Four of these struts carry a 25 kg drone on its skids. Each leans outward by 21° between a fitting under the hull and one at the runner.

- The mouths of the two fittings are 175 mm apart along the strut.
- Upper bore: 20.4 mm diameter, 42.5 mm deep, mouth countersunk to 21.6 mm.
- Lower bore: 16.4 mm diameter, 20.5 mm deep, mouth countersunk to 17.6 mm.
- Worst landing: 184 N upward and 95 N sideways at the ground. This bends the strut with 36 N m at the upper mouth and 9 N m at the lower.
- The customer wants renewable materials wherever they can do the work.
- Wet grass, mud and sun.
- 20 a year.

Bending at the upper mouth decides this part. A 20 mm tenon has a section modulus of 785 mm³, so 36 N m gives 46 MPa. Ash takes roughly twice that in bending, splits less readily than most woods and is renewable. The lower tenon is 16 mm in diameter and sees only 9 N m, or 22 MPa.

I start from a 22 mm ash dowel and turn both tenons, 42 and 20 mm long. The shoulders stand 175 mm apart and set the strut's length, so the tenons need not reach the bottoms of their bores. Each has 0.2 mm of glue room all round.

A radius of 0.8 mm at each tenon's root softens the notch where bending peaks; the countersunk mouths make room for it. The ends have 1 mm chamfers to start them in the bores.

Wet grass and mud would soak and rot bare ash. Soaked ash takes only about 65 MPa in bending, 1.4 times the 46 MPa here instead of twice. So before the strut is fitted, I give the 175 mm between its shoulders three coats of exterior varnish with a UV filter. The tenons stay bare for the glue, a waterproof epoxy that fills the 0.2 mm and is brushed over the shoulders and the end grain too.

The model, in CadQuery:

```python
"""Leg."""

import cadquery as cq

SKIM = 0.5  # margin in radius that tells the tenons' rims from the rod's
LEG_D = 22
ELBOW_REACH = 50
LEG_END = 225
LEG_LENGTH = LEG_END - ELBOW_REACH
TENON = (16, 20)
TENON_ROOT_R = 0.8
TOP_TENON = (20, 42)  # a drifting landing at 3 g, 36 N m, gives 46 MPa in the ash and 23 in the socket's mouth
length = LEG_LENGTH  # varnished between the shoulders; the tenons stay bare for the epoxy
top = TOP_TENON

rod = (
    cq.Workplane("XY")
    .circle(LEG_D / 2)
    .extrude(length)
    .faces("<Z")
    .workplane()
    .circle(TENON[0] / 2)
    .extrude(TENON[1])
    .faces(">Z")
    .workplane()
    .circle(top[0] / 2)
    .extrude(top[1])
)
rims = (
    rod.edges("%CIRCLE")
    .filter(lambda e: e.radius() < LEG_D / 2 - SKIM)
    .sort(lambda e: e.Center().z)
)
rod = rims[1:3].fillet(TENON_ROOT_R)
rod = rod.faces("<Z or >Z").edges().chamfer(1)

result = rod
```
